We need the rotating top of a drone's outrunner motor. It carries the magnet ring and drives the propeller: 10 N m and 260 N of lift, at up to 4,000 rpm. Heights are from the motor's mounting face.

- The steel magnet ring has a 101 mm bore and is 104 mm outside. Its top is at 29 mm, and its magnets end at 25.5 mm.
- The stator inside is 96 mm across, with windings up to 28 mm.
- The 12.04 mm shaft is pressed in, and its head rests on top at 40 mm.
- The upper bearing's inner ring, 17.1 mm outside, meets the part at 29 mm. The still bearing tower round it is 34 mm across and also ends at 29 mm.
- The propeller hub sits at 40 mm on four M4 screws at (±11.5, ±7) mm.

Air heated by the windings must get out. Work from -10 to 40 °C; 240 a year.

Runout shakes the whole arm, so the spigot for the ring and the seat for the shaft are turned in one chucking. Aluminium 6061-T6 keeps the spinning mass low.

The spigot is 3.3 mm long and 101.09 mm across. The 0.09 mm press allows for cold: at -10 °C aluminium shrinks about 0.035 mm more than the steel ring. Retaining compound backs it up.

The middle stays solid from 31 to 40 mm, which gives the hub screws 9 mm of thread, of which they use 6 mm. They take the torque straight from the bell, so the shaft's press fit doesn't have to. A 15 mm nose reaches down to the inner ring, and the hollow round it clears the tower by 2 mm.

Further out the roof thins from 4 mm to about 1.7 mm. Sixteen vents, 4 mm high, are cut through the rim just above the ring, where they let the warm air out sideways.

The model, in FreeCAD:

```python
"""Rotor bell."""

import FreeCAD as App
import Part
from FreeCAD import Vector
from math import cos, radians, sin

MOTOR_D = 104
RING_BORE = 101
RING_TO = 29
BEARING_BORE = 12
BELL_SPIGOT, BELL_RIM_Z, BELL_TOP, BELL_SEAT_D = 3.3, 37.5, 40, 46
BELL_BORE, BELL_ROOF, BELL_HUB_D, BELL_HUB_Z, BELL_NOSE_D = 97, 36, 40, 31, 15
VENTS, VENT_R, VENT_AT, VENT_FROM, VENT_H = 16, 8, 55, 31, 4  # a disc cutter leaves their ends square
RING_PRESS = 0.09
HUB_SCREWS = [(x, y) for x in (-11.5, 11.5) for y in (-7, 7)]


def turned(*corners):
    """A solid of revolution about z, from corners (radius, z)."""
    points = [Vector(r, 0, z) for r, z in corners]
    face = Part.Face(Part.makePolygon(points + points[:1]))
    return face.revolve(Vector(0, 0, 0), Vector(0, 0, 1), 360)


def bell_profile():
    """Corners (radius, z) of the bell as it is turned."""
    bore, spigot, outer, low = BEARING_BORE / 2, (RING_BORE + RING_PRESS) / 2, MOTOR_D / 2, RING_TO - BELL_SPIGOT
    return [(bore, RING_TO), (BELL_NOSE_D / 2, RING_TO), (BELL_NOSE_D / 2, BELL_HUB_Z), (BELL_HUB_D / 2, BELL_HUB_Z),
            (BELL_HUB_D / 2, BELL_ROOF), (BELL_BORE / 2, BELL_ROOF),
            (BELL_BORE / 2, low), (spigot - 0.4, low), (spigot, low + 0.4), (spigot, RING_TO), (outer, RING_TO),
            (outer, BELL_RIM_Z - 0.8), (outer - 0.8, BELL_RIM_Z), (BELL_SEAT_D / 2, BELL_TOP), (bore + 0.5, BELL_TOP), (bore, BELL_TOP - 0.5)]


def make_rotor_bell():
    bell = turned(*bell_profile())
    cutters = []
    for i in range(VENTS):
        angle = radians(i * 360 / VENTS)
        cutters.append(Part.makeCylinder(VENT_R, VENT_H, Vector(VENT_AT * cos(angle), VENT_AT * sin(angle), VENT_FROM)))
    for x, y in HUB_SCREWS:
        cutters.append(Part.makeCylinder(2, BELL_TOP - RING_TO + 1, Vector(x, y, RING_TO)))
    return bell.cut(cutters).removeSplitter()


result = make_rotor_bell()
Part.show(result)
```
